- In a robot's middle finger, it makes the middle joint bend as far as the knuckle does.
- Datum: the knuckle's axis with the finger straight; x to the back of the hand, z toward the wrist.
- The middle joint is at (−2.8, −36.5).
- Palm pin, 1.5 mm, at (2.4, −2.9); it stays with the palm.
- Fingertip pin, 1.5 mm, at (−3.3, −1.9) from the middle joint; it turns with the fingertip.
- Both joints shall stand at the same angle at 8°, and nearly so from 0 to 80°.
- Both joints turn on 3 mm pins, which the link must pass.
- It runs in a slot 1.4 mm wide through the finger.
- Pull or push: about 40 N.
- 120 a year.

With both joints at 8° the two pins are 36.5 mm apart, so that is the distance between the eyes. From 0 to 80° the pins keep within 0.1 mm of it, and one rigid link serves the whole curl.

The slot leaves room for a 1 mm sheet with 0.2 mm on each side. That thin, 304 stainless is strong enough: the shank is 2.2 mm wide, and 40 N gives 18 MPa of pull plus 30 of bending. The eyes are 3.8 mm across with 1.6 mm holes, which leaves the same section beside each pin.

The shank runs slightly askew, 0.6 mm to one side at the first eye and 0.6 mm to the other at the second. On a straight line between the eyes it would pass the knuckle's pin with only about 0.15 mm at full curl.

It is cut flat by laser, drilled in a jig and tumbled to take off the burrs.

CAD program (CadQuery, mm):

```python
"""Finger link long, drawn flat: the palm pin's eye is at the origin, the fingertip pin's eye lies on +x, and +y faces the palm side of the finger."""

import math
import cadquery as cq

FINGER_BOW = 0.17
JOINT_SHARE = 0.45
FINGER_LENGTH = {"long": 81, "mid": 76, "short": 58, "thumb": 54}
LINK_HEAD = (2.4, 0, -2.9)
LINK_FOOT = (-3.3, 0, -1.9)
LINK_PIN = (1.5, 6)
LINK_T = 1
LINK_W = 2.2
LINK_EYE = 3.8
LINK_SET = 0.6
LINK_EVEN = 8


def point(place, at):
    return cq.Vector(*(place * cq.Location(at)).toTuple()[0])


def finger_bow(length, z):
    return -FINGER_BOW * length * (min(z, 0) / length) ** 2


def middle_joint(size):
    z = -JOINT_SHARE * FINGER_LENGTH[size]
    return cq.Location((finger_bow(FINGER_LENGTH[size], z), 0, z))


def link_ends(size, curl=LINK_EVEN, bend=LINK_EVEN):
    """The link's pins in the palm and in the fingertip, seen from the first bone."""
    palm = cq.Location((0, 0, 0), (0, 1, 0), -curl)
    tip = middle_joint(size) * cq.Location((0, 0, 0), (0, 1, 0), bend)
    return point(palm, LINK_HEAD), point(tip, LINK_FOOT)


def finger_link(size):
    head, foot = link_ends(size)
    length = (foot - head).Length
    pins = [(0, 0), (length, 0)]
    angle = math.degrees(math.atan(2 * LINK_SET / length))  # set aside at each eye, to pass the joints' pins
    shank = (
        cq.Workplane("XY")
        .transformed(offset=(length / 2, 0, 0), rotate=(0, 0, angle))
        .rect(length, LINK_W)
        .extrude(LINK_T)
    )
    eyes = cq.Workplane("XY").pushPoints(pins).circle(LINK_EYE / 2).extrude(LINK_T)
    holes = cq.Workplane("XY").pushPoints(pins).circle((LINK_PIN[0] + 0.1) / 2).extrude(LINK_T)
    return shank.union(eyes).cut(holes)


size = "long"
result = finger_link(size)
```
